Behind this door are a printer's power supplies and drivers. It must open by 105° and shut without rattling. Datum: x from the cabinet's middle, y inward from its front face, z up from the deck.

- Opening: side walls at x ±207.5, floor at z 12.5, panel above at z 723.
- Pivots: 6 mm shoulder screws, 5 long, point up from the floor and down from the panel at (−196, 8). A washer 1.6 thick lies under the door.
- Latch, bought: a 16 mm barrel at x 168, z 408, and M4 screws 30 and 68 below it.
- Pad: foam 3 thick, front face at y 15, near x 200. It should be squeezed by a third.
- A stay that limits the swing hangs on a 4.2 mm press-in post at (−106, 10), on the lower edge.
- An M4 earth stud sits at x −150, z 60.

Keep it light. 200 a year.

A light door this tall needs edges, or it flaps. I make a tray from 1.5 mm 5052-H32, laser cut, with all four edges folded back to y 16. That depth squeezes the pad by 1 mm of its 3, and leaves room to hide the pivots in the top and bottom edges.

The face is 409 × 707, with gaps of 3 mm at the sides and 1.6 mm above and below; the lower one is the washer's thickness.

The swing decides the hinge corner. From the pivot to the side wall is 11.5 mm. A sharp front corner would sweep 11.7 mm and jam. The bend's 3 mm outside radius cuts that to 10.4, so it passes with 1.1 mm to spare.

Both pivot holes are 6.2 mm and drilled after bending, so that they line up. The latch barrel gets 16.4 mm. The finish is powder coat. Earth stud and stay post are pressed into the bare sheet first; then the stud's thread, the whole post, a 10 mm ring of sheet around the stud on the inside, and both pivot holes are masked. Coat on the stud would spoil the door's earth, and 0.1 mm a side in the pivot holes, or on the post where the stay's 4.4 mm hole turns, would use up the 0.2 mm of play.

The part in FreeCAD (millimetres):

```python
"""Door."""

import FreeCAD as App
import Part
from FreeCAD import Vector

X, Y, Z = Vector(1, 0, 0), Vector(0, 1, 0), Vector(0, 0, 1)
CLEAR = {3: 3.4, 4: 4.5, 5: 5.5, 6: 6.6, 8: 9}
STANDOFF_HOLE = {3: 4.2, 4: 7.1}
CAB_T = 1.5
CAB_FLOOR = 11
STRIP_Z = 723
DOOR_X, DOOR_DEEP, PIVOT, PIVOT_D, DOOR_GAP = 204.5, 16, (-196, 8), 6, 1.6  # hidden pivots
DOOR_Z = (CAB_FLOOR + CAB_T + DOOR_GAP, STRIP_Z - DOOR_GAP)
STAY_DOOR = (-106, 10)
LATCH_X, LATCH_Z, LATCH_HOLE, LATCH_SCREWS = 168, 408, 16, (-30, -68)
DOOR_EARTH_AT = (-150, 60)


def about(middle, size):
    return middle - size / 2, middle + size / 2


def holes(points, way, d, depth):
    return [Part.makeCylinder(d / 2, depth, Vector(*p), way) for p in points]


def block(axis, xs, front, zs, radius):
    """A block from y = front to the door's depth, its two front edges along an axis rounded."""
    box = Part.makeBox(xs[1] - xs[0], DOOR_DEEP - front, zs[1] - zs[0], Vector(xs[0], front, zs[0]))
    edges = [e for e in box.Edges
             if abs(e.CenterOfMass.y - front) < 1e-6
             and abs(e.tangentAt(e.FirstParameter).dot(axis)) > 0.9]
    return box.makeFillet(radius, edges)


t, (low, high) = CAB_T, DOOR_Z

# Sheet of thickness t, bent at its corners with an inside radius of t
span = (low + 2 * t, high - 2 * t)
sides = block(Z, about(0, 2 * DOOR_X), 0, span, 2 * t).cut(
    block(Z, about(0, 2 * DOOR_X - 2 * t), t, span, t))

span = about(0, 2 * DOOR_X - 4 * t)
ends = block(X, span, 0, (low, high), 2 * t).cut(
    block(X, span, t, (low + t, high - t), t))

door = sides.fuse(ends).removeSplitter()

cuts = holes([(*PIVOT, low)], Z, PIVOT_D + 0.2, high - low)
cuts += holes([(*STAY_DOOR, low)], Z, STANDOFF_HOLE[3], t)
cuts += holes([(LATCH_X, 0, LATCH_Z)], Y, LATCH_HOLE + 0.4, t)
cuts += holes([(LATCH_X, 0, LATCH_Z + z) for z in LATCH_SCREWS], Y, CLEAR[4], t)
cuts += holes([(DOOR_EARTH_AT[0], 0, DOOR_EARTH_AT[1])], Y, 4, t)

result = door.cut(cuts).removeSplitter()
Part.show(result)
```
